We need the removable outer cover of an autosampler's front housing, 300 a year, which a technician pulls off forwards to reach the pumps while the deck stays on. Taking the middle of the bottom plate's top as datum (x right, y rear, z up), the plate is 520 x 273 mm with R20 corners and has M4 screws from below at x = -205, 0 and 205, y = -124; the deck's underside is at z = 127, its ends at x = ±270, with M3 screws from above at x = ±264.5, y = -106; the pumps reach out to y = -113. The cover meets its rear neighbour at y = 0 on the left end and a fixed wall ending at y = -98.7 on the right end, sees acid splashes and bare hands, and carries 45 N through its two deck screws when the machine is lifted. A 1 mm port panel on the fixed wall covers the right seam: it lies against the cover's end at x = 257.5 and reaches y = -116, from z = 1.5 to 114.5.

One wrap of 1.5 mm 5052 sheet, laser cut, bent and powder coated, covers the left end, the front and the right corner. Its face stands at y = -134 with R18 corners, 2.5 mm inside the plate's edge.

Flanges 17 mm wide stiffen the front at top and bottom. They point inward and end at y = -117, 4 mm short of the pumps, so they clear these as the cover slides off. The cover is 126.5 mm tall: at 127 mm, all that the plate and the deck leave it, 0.08 mm of powder at top and bottom would make it 0.16 mm too tall to slide. As it is, 0.34 mm is left after coating; the screws draw the plastic deck and plate in by that much. The lower flange holds three clinch nuts.

The deck screws lie outside the end faces, so a 14 mm wide tab is bent outward at each end and stops at x = 269.4, under the deck's edge. Each tab carries 23 N at 7.75 mm from the sheet's middle: 178 N mm on 5.15 mm³, with the edges broken, is 35 MPa, low for this alloy. The M3 clinch nut in each tab sits 4.9 mm from the tab's end, and such a nut needs 4.8 mm: a tab that stopped at x = 269 would give it only 4.5 mm.

Seams are 0.3 mm. With the cover on, hands meet cut metal under the tabs and at the left seam, and whoever pulls the cover off also grips the flanges' free edges and the tabs' upper edges. So all cut edges are broken by 0.3 mm before coating, on both faces of the sheet, except at the five clinch nut holes, which stay sharp because the nuts grip by the metal there. The same file takes off the short corners across the sheet's thickness, which the program leaves square.

CAD program (CadQuery, mm):

```python
"""Front skin."""

import math

import cadquery as cq

UP = (0, 0, 1)
DOWN = (0, 0, -1)
BOTH = (-1, 1)
CLINCH_HOLE = {3: 4.2, 4: 5.4}
DECK_Z = 138
DECK_SCREW_X = 264.5
DECK_SCREW_Y = 106
PLATE_T = 9
PLATE_Z = 2
CASE_L = 515
CASE_W = 268
CASE_R = 18
CASE_Z = PLATE_Z + PLATE_T
SLIDE_PLAY = 0.5  # under the deck: 0.16 for the powder, the rest to slide
CASE_H = DECK_Z - CASE_Z - SLIDE_PLAY
SHEET, BEND_R, RELIEF_W, RELIEF_DEPTH = 1.5, 1.5, 1.5, 4.5  # a relief ends each bend
BEND_OUT = BEND_R + SHEET
FLANGE_L, FLANGE_W, FLANGE_HOLE = 470, 17, 10
TAB_W, TAB_END, TAB_R, SEAM = 14, 269.4, 3, 0.3  # tabs under the deck's rim, 4.9 beyond their nuts' middles
EDGE_BREAK = 0.3  # on all cut edges but those of the nut holes, by hand before the powder
SEAM_Y = DECK_SCREW_Y - TAB_W / 2
FLOOR_SCREW_XS = (-205, 0, 205)
SKIN_SCREW_Y = CASE_W / 2 - FLANGE_HOLE


def block(x, y, z):
    """A box between two values along each axis."""
    return cq.Workplane().box(abs(x[1] - x[0]), abs(y[1] - y[0]), abs(z[1] - z[0])).translate((sum(x) / 2, sum(y) / 2, sum(z) / 2))


def rounded(length, width, radius):
    """An upright block as high as the case, with round corners."""
    return cq.Workplane().rect(length, width).extrude(CASE_H).edges("|Z").fillet(radius)


def fold(sheet, corner, toward, edge, length, reach):
    """Bends a lip off a sheet's edge: corner is the middle of its outer corner line, and a relief ends it on each side."""
    toward = cq.Vector(toward)
    along = toward.cross(cq.Vector(edge))
    across = cq.Plane(corner, along, toward * -1)
    notch = cq.Workplane(across).rect(length, 2 * BEND_OUT).extrude(-SHEET)
    reliefs = (
        cq.Workplane(across)
        .pushPoints([(end * (length + RELIEF_W) / 2, 0) for end in BOTH])
        .slot2D(2 * RELIEF_DEPTH, RELIEF_W, 90)
        .extrude(-SHEET)
    )
    mid = 1 - math.sqrt(0.5)  # middle of a bend's arc, in radii from its corner
    lip = (
        cq.Workplane(cq.Plane(corner, toward, along))
        .moveTo(0, -BEND_OUT)
        .threePointArc((BEND_OUT * mid, -BEND_OUT * mid), (BEND_OUT, 0))
        .lineTo(reach, 0)
        .lineTo(reach, -SHEET)
        .lineTo(BEND_OUT, -SHEET)
        .threePointArc((SHEET + BEND_R * mid, -SHEET - BEND_R * mid), (SHEET, -BEND_OUT))
        .close()
        .extrude(length / 2, both=True)
    )
    return sheet.cut(notch).cut(reliefs).union(lip)


side = -1

x, y = CASE_L / 2, side * CASE_W / 2
wrap = rounded(CASE_L, CASE_W, CASE_R).cut(rounded(CASE_L - 2 * SHEET, CASE_W - 2 * SHEET, CASE_R - SHEET))
wrap = wrap.cut(block((-x, x), (-y, side * SEAM / 2), (0, CASE_H)))
for z, edge in ((0, DOWN), (CASE_H, UP)):
    wrap = fold(wrap, (0, y, z), (0, -side, 0), edge, FLANGE_L, FLANGE_W)
for end in BOTH:
    wrap = fold(wrap, (end * (x - SHEET), side * DECK_SCREW_Y, CASE_H), (end, 0, 0), UP, TAB_W, TAB_END - x + SHEET)
wrap = wrap.cut(block((0, x), (0, side * SEAM_Y), (0, CASE_H)))
wrap = wrap.edges("|Z").filter(lambda e: abs(e.Center().x) > TAB_END - 0.01).fillet(TAB_R)
cuts = wrap.faces().filter(lambda f: 2 * f.Area() < SHEET * f.outerWire().Length())  # strips as wide as the sheet is thick
wrap = cuts.edges().filter(lambda e: abs(e.Length() - SHEET) > 0.01).chamfer(EDGE_BREAK)  # along the strips, not across them
deck_holes = (
    cq.Workplane(origin=(0, 0, CASE_H))
    .pushPoints([(end * DECK_SCREW_X, side * DECK_SCREW_Y) for end in BOTH])
    .circle(CLINCH_HOLE[3] / 2)
    .extrude(-SHEET)
)
floor_holes = (
    cq.Workplane()
    .pushPoints([(at, side * SKIN_SCREW_Y) for at in FLOOR_SCREW_XS])
    .circle(CLINCH_HOLE[4] / 2)
    .extrude(SHEET)
)

result = wrap.cut(deck_holes).cut(floor_holes)
```
